This part is the fixed half of a drone arm's hinge, bolted to the hull. Origin on the arm's axis, x outward, y toward the folding side, z along the hinge bolt; mm.

- Hull wall at x −42: M6 screws at y −37 and 35, z ±21; 4 mm dowels between them at z 0; a 32 mm cable way at y 6.
- Arm: a lug with washers, 53 high in all, on a 10 mm bolt at x 0, y 36. Open, the arm's flange stops at x 12.
- Latch handle: two 8 mm pins at x −1.2, y −36.2, reaching out to z ±32.5. They come in from −y and pull outward with up to 1.15 kN together.
- An M8 × 1 sensor at y −21, z 8.

The arm lifts up to 440 N and bends the hinge with 320 N m. Outdoors. 80,000 a year.

I forge a fork in 7075-T6 and mill its cheeks from one zero, so that bolt, stop and latch agree without fitting; then it is anodised.

The base is 104 × 74 mm and 8 thick. At the wall the moment is 320 + 440 × 0.042 = 338 N m. The latch pulls with 1.15 kN at most, so nearly all of it comes in at the bolt, in line with the screws at y 35. One of these holds it over 58 mm to the far edge, with up to 5.8 kN; an M6 of class 8.8 takes that, as its proof load is 11.6 kN. The dowels locate the part.

The cheeks are 6 mm thick and 53 apart, and their ends at x 12 are the arm's stop. The bolt holes are reamed in line.

Each cheek has a hook milled into its −y edge for a latch pin. The seat has a radius of 4.1 mm, and its lip wraps 50° past the line of pull, so the pin cannot slide out under load. About 9 mm of cheek is left ahead of it.

The model, in build123d:

```python
"""Knuckle."""

import math
from collections import namedtuple
from functools import cache
from build123d import *

PITCH = {3: 0.5, 4: 0.7, 5: 0.8, 6: 1.0, 8: 1.25, 12: 1.75}  # ISO 261, coarse
CLEAR = {3: 3.4, 4: 4.5, 5: 5.5, 6: 6.6, 8: 9}  # ISO 273, medium
FORGE_DRAFT = 3.5
PIN_Y = 36
PIN_D = 10
PAD_X, FLOOR_X, STOP_X, CHEEK_STEP_X = -42, -34, 12, -24
CHEEK_IN = 26.5
CHEEK_OUT = 32.5
KNUCKLE_W, KNUCKLE_H = 104, 74
KNUCKLE_COLUMNS, KNUCKLE_ROW = (-37, 35), 21
KNUCKLE_BOLTS = [(y, z) for y in KNUCKLE_COLUMNS for z in (-KNUCKLE_ROW, KNUCKLE_ROW)]
DOWEL_HOLE = 4.1
CABLE_Y, CABLE_D = 6, 32
LINK_Y = -38.5
SHORT_PIN_X = -12
TOGGLE, PAST_CENTRE = 11, 12  # from the handle's pivot on its link to the two latch pins, the keepers; 1 kN passes 2.3 outside them, which holds the handle shut with 2.3 N m
KEEPER = (SHORT_PIN_X + TOGGLE * math.cos(math.radians(PAST_CENTRE)), LINK_Y + TOGGLE * math.sin(math.radians(PAST_CENTRE)))
KEEPER_D = 8
HOOK_R, HOOK_WRAP, HOOK_LEAD, HOOK_BACK_X = 4.1, 50, 15, -11  # the keepers' seats in the cheeks; each lip wraps 50 degrees beyond the line of pull
SENSOR = (-21, 8)
SENSOR_PITCH = 1
Bore = namedtuple("Bore", "at along d depth kind lead pitch", defaults=("plain", 0, None))  # kind: plain, ream, tap, or nut (tapped through)
UP = (0, 0, 1)
DOWN = (0, 0, -1)
FLIP = Rot(180, 0, 0)
CUT = Mode.SUBTRACT


def tan(degrees):
    return math.tan(math.radians(degrees))


def polar(r, degrees):
    return r * math.cos(math.radians(degrees)), r * math.sin(math.radians(degrees))


def point(frame, *xyz):
    return (frame * Pos(*xyz)).position


def way(frame, *xyz):
    return point(frame, *xyz) - frame.position


def facing(at, normal, x_dir=None):
    return Plane(at, x_dir=x_dir, z_dir=normal).location


def level(z, down=False):
    """A sketch plane at height z; one that looks down is turned about x."""
    return Pos(0, 0, z) * FLIP if down else Pos(0, 0, z)


def across(y):
    """A sketch plane (x, z) at y that looks toward -y."""
    return Plane.XZ.offset(-y).location


def rect(x0, x1, y0, y1):
    return [(x0, y0), (x1, y0), (x1, y1), (x0, y1)]


def anticlockwise(points):
    return points if sum(a[0] * b[1] - b[0] * a[1] for a, b in zip(points, points[1:] + points[:1])) > 0 else points[::-1]


def outline(points, r=0):
    with BuildSketch() as sketch:
        Polygon(*anticlockwise(points), align=None)
        if r:
            fillet(sketch.vertices(), r)
    return sketch.face()


def pad(face, height, at=Pos(), taper=0, both=False, mode=Mode.ADD):
    """An extrusion that narrows away from its sketch plane by the draft."""
    with BuildPart() as solid:
        extrude(face, height)
        if taper:
            draft(solid.faces().filter_by(Plane.XY, reverse=True), Plane.XY, taper)
        if both:
            mirror(about=Plane.XY)
    add(at * solid.part, mode=mode)


def block(x0, x1, y0, y1, z0, z1, r=0, mode=Mode.ADD):
    pad(outline(rect(x0, x1, y0, y1), r), z1 - z0, level(z0), mode=mode)


def turned(profile, at=Pos(), mode=Mode.ADD):
    """A profile of (radius, z) revolved about z."""
    revolve(at * Plane.XZ.location * outline(profile), Axis(at.position, way(at, *UP)), mode=mode)


def tap_drill(bore):
    """Diameter and depth of the drill that goes before the tap."""
    return round(bore.d - PITCH[bore.d], 1), bore.depth + 2 * PITCH[bore.d]


def drill(bores):
    """Drilled, reamed and tapped holes; threads are plain, at the major diameter."""
    tools = []
    for bore in bores:
        r = bore.d / 2
        steps = [(r + bore.lead, 0), (r, bore.lead)] if bore.lead else [(r, 0)]
        steps.append((r, bore.depth))
        if bore.kind == "tap":
            core, deep = tap_drill(bore)
            steps += [(core / 2, bore.depth), (core / 2, deep)]
        with BuildPart() as tool:
            turned([(0, 0), *steps, (0, steps[-1][1])], facing(bore.at, bore.along))
        tools.append(tool.part)
    add(tools, mode=CUT)


KNUCKLE_BASE_BORES = [*[Bore((FLOOR_X, y, z), (-1, 0, 0), CLEAR[6], FLOOR_X - PAD_X) for y, z in KNUCKLE_BOLTS],
                      Bore((FLOOR_X, CABLE_Y, 0), (-1, 0, 0), CABLE_D, FLOOR_X - PAD_X, lead=1),
                      Bore((FLOOR_X, *SENSOR), (-1, 0, 0), 8, FLOOR_X - PAD_X, "nut", pitch=SENSOR_PITCH)]
KNUCKLE_PIN_BORES = [Bore((0, PIN_Y, CHEEK_OUT), DOWN, PIN_D, 2 * CHEEK_OUT, "ream", 0.5),
                     *[Bore((PAD_X, y, 0), (1, 0, 0), DOWEL_HOLE, FLOOR_X - PAD_X, lead=0.4) for y in KNUCKLE_COLUMNS]]
HOOK_CENTRE = Vector(KEEPER) - (HOOK_R - KEEPER_D / 2, 0)
HOOK_LIP, HOOK_MOUTH = HOOK_CENTRE + polar(HOOK_R, -HOOK_WRAP), -KNUCKLE_W / 2 - 2
HOOK = [(Vector(HOOK_LIP.X + (HOOK_LIP.Y - HOOK_MOUTH) * tan(HOOK_LEAD), HOOK_MOUTH), None), (HOOK_LIP, None), (HOOK_CENTRE + (0, HOOK_R), HOOK_CENTRE),
        (Vector(HOOK_BACK_X + HOOK_R, HOOK_CENTRE.Y + HOOK_R), None), (Vector(HOOK_BACK_X, HOOK_CENTRE.Y), Vector(HOOK_BACK_X + HOOK_R, HOOK_CENTRE.Y)),
        (Vector(HOOK_BACK_X, HOOK_MOUTH), None)]


@cache
def knuckle_forging():
    half = KNUCKLE_W / 2
    with BuildPart() as knuckle:
        pad(outline(rect(-half, half, -KNUCKLE_H / 2, KNUCKLE_H / 2), 6), STOP_X + 1 - PAD_X, Plane.YZ.offset(PAD_X).location, FORGE_DRAFT)
        with BuildSketch(Plane.XY.offset(-40)):  # the cheeks are round about the main bolt
            Polygon((0, PIN_Y), (20, PIN_Y), (20, 60), (0, 60), align=None)
            with Locations((0, PIN_Y)):
                Circle(STOP_X + 0.8, mode=CUT)
        extrude(amount=80, mode=CUT)
        pad(outline([(FLOOR_X + 1, -21.5), (20, -26), (20, 26), (FLOOR_X + 1, 21.5)], 4), 120, across(60), mode=CUT)
    return knuckle.part


with BuildPart() as knuckle:
    add(knuckle_forging())
    block(STOP_X, 20, -60, 60, -40, 40, mode=CUT)
    block(FLOOR_X, 20, -60, 60, -CHEEK_IN, CHEEK_IN, mode=CUT)
    block(CHEEK_STEP_X, 20, -60, 60, CHEEK_OUT, 40, mode=CUT)
    block(CHEEK_STEP_X, 20, -60, 60, -40, -CHEEK_OUT, mode=CUT)
    with BuildSketch():
        with BuildLine():
            for (start, _), (end, centre) in zip(HOOK[-1:] + HOOK, HOOK):
                if centre is None:
                    Line(start, end)
                else:
                    RadiusArc(start, end, -HOOK_R)
        make_face()
    extrude(amount=KNUCKLE_H / 2, both=True, mode=CUT)
    drill(KNUCKLE_BASE_BORES + KNUCKLE_PIN_BORES)

result = knuckle.part
```
